- Folding blade for an anticlockwise quadcopter propeller of 880 mm; two to a propeller, 600 a year.
- Datum: its pivot, a vertical axis 40 mm from the rotor's.
- Hub: two plates 12 mm apart. Against each lies a washer 28 across and 0.8 thick. The blade turns on a bush 10 mm outside.
- An O-ring, 17 bore and 3.5 thick, goes in the blade's upper side round the bush, squeezed by about a fifth, to give drag.
- Spacers of 8 mm diameter join the plates, 18 mm inboard of the pivot and 11 to each side. The blade has to swing 90 degrees each way past them.
- Both blades of a propeller fold to the same side and lie next to each other, on pivots 80 mm apart.
- Lift: 50 N in hover at 2,900 rpm, 100 N at 4,100 rpm.
- Pull on the pivot at 4,100 rpm: about 3.3 kN for a 98 g blade.
- Sun, rain, grit.

600 a year of one twisted shape justifies a mould, and every blade then comes out alike, which helps balance. PA6-GF30 gives the stiffness at a low part cost.

The root is a disc 31 mm across and 10 thick, which leaves 0.4 mm of play between the washers. A ring groove cores it from both sides down to a 5.2 mm web, so it cools about as fast as the 6 mm neck. Sections this thick still need long packing in the mould against sinks and voids. The upper groove is 2.4 mm deep; with the play, the 3.5 mm O-ring is squeezed to 2.8.

The neck is 26.6 mm wide at 11 mm from the pivot, because a folded blade passes spacers whose edges are 14 mm from its centre line. At 27.8 mm it would clear them by less than 0.1 mm, and the 0.12 mm of play round the bush would take that up, so a blade could catch just short of 90 degrees. A spacer can also sit 0.25 mm off on its screw, and at 27 mm the two together would leave under 0.1 mm for the moulding's own tolerance. At 26.6 mm the neck clears the spacers by 0.6 mm, and by over 0.2 mm with both taken up. Where the neck leaves the root disc it has about 130 mm², so 3.3 kN pulls it at 25 MPa. Lift bends it too: 100 N, about 240 mm further out, makes 24 N m, which would be over 200 MPa if the pull didn't take it back. The blade is drawn rising 8 mm to its tip, and it flexes up until lift and pull balance. That turns the neck by at most 100 / 3,300 = 0.03 rad over some 25 mm, which costs it under 30 MPa. Together that is under 55 MPa, and moist PA6-GF30 breaks at about 110. But as drawn the neck's top and bottom meet the disc in a sharp corner, which at least doubles the stress there and leaves no margin. Before the mould is made, that corner must get a radius of 1.5 mm, for which the 2 mm step has room. The peak is then about 1.6 times 55, or under 90 MPa.

Outboard the chord grows to 76 mm at 95 mm from the pivot, then tapers to 15 at the tip. Pitch falls from 15 to 5.5 degrees as speed rises along the blade. The edges stay at least 1 mm thick so that the mould fills.

The part in build123d (millimetres):

```python
"""Blade CCW."""

import functools
import math
from build123d import *

SIDES = (1, -1)
ROOT_R = 15.5
ROOT_T = 10
ROOT_WEB = 5.2
BLADE_BUSH_D = 10
# At x = 11 the folded blade passes the hub's spacers, so the neck is only 26.6 wide there
BLADE = [(4, 12, -12, 6, 0, 0, 2.8, 0), (11, 13.3, -13.3, 6, 0, 0, 2.8, 0), (24, 16, -16, 6, 3, 0, 2.4, 0.2), (45, 27, -27, 5.8, 10, 0, 1.6, 1.4),
         (70, 36, -39, 5.5, 14, 0.5, 1.2, 3), (95, 36, -40, 5.3, 15, 1, 1.2, 3.5), (140, 32, -36, 4.8, 13, 2, 1.2, 3.2), (200, 27, -30, 4.3, 10, 3.5, 1.1, 2.7),
         (270, 21, -23, 3.5, 7.8, 5, 1, 2.1), (345, 15, -17, 2.6, 6.3, 6.5, 1, 1.5), (383, 11, -15, 2.1, 5.8, 7.5, 1, 1.1), (400, 2, -13, 1.5, 5.5, 8, 1, 0.6)]
AIRFOIL = [(0, 0, 0), (0.04, 0.42, 0.19), (0.14, 0.8, 0.58), (0.32, 1, 0.96), (0.55, 0.87, 0.94), (0.78, 0.52, 0.6), (1, 0, 0)]


def profile(points, plane=Plane.XZ):
    """A closed outline of straight lines; on the XZ plane the points are radius and height."""
    with BuildSketch(plane) as sketch:
        Polygon(*points, align=None)
    return sketch.sketch


def mean_line(row, hand):
    """Points midway between the skins, from the leading to the trailing edge."""
    x, lead, trail, _, pitch, z, _, camber = row
    a, b = (Vector(x, hand * y, z + y * math.tan(math.radians(pitch))) for y in (lead, trail))
    return [a + (b - a) * u + Vector(0, 0, camber * arch) for u, _, arch in AIRFOIL]


def blade_section(row):
    thickness, land = row[3], row[6]
    skins = [[point + Vector(0, 0, way * (land + (thickness - land) * h) / 2) for point, (_, h, _) in zip(mean_line(row, 1), AIRFOIL)] for way in SIDES]
    top, bottom = (Edge.make_spline(points, parameters=[u ** 0.7 for u, _, _ in AIRFOIL]) for points in skins)
    return Face(Wire([top, Edge.make_line(skins[0][-1], skins[1][-1]), bottom, Edge.make_line(skins[1][0], skins[0][0])]))


@functools.cache
def make_blade_ccw():
    half = ROOT_T / 2
    with BuildPart() as part:
        loft([blade_section(row) for row in BLADE])
        revolve(profile([(0, -half), (ROOT_R - 0.2, -half), (ROOT_R, 0), (ROOT_R - 0.2, half), (0, half)], Plane.YZ), Axis.Z)
        for s in SIDES:  # the root is cored from both sides
            revolve(profile([(7.9, s * (half + 1)), (8.1, s * ROOT_WEB / 2), (12.4, s * ROOT_WEB / 2), (12.6, s * (half + 1))], Plane.YZ), Axis.Z, mode=Mode.SUBTRACT)
        Cylinder(BLADE_BUSH_D / 2 + 0.12, 2 * ROOT_T, mode=Mode.SUBTRACT)
    return part.part


result = make_blade_ccw()
```
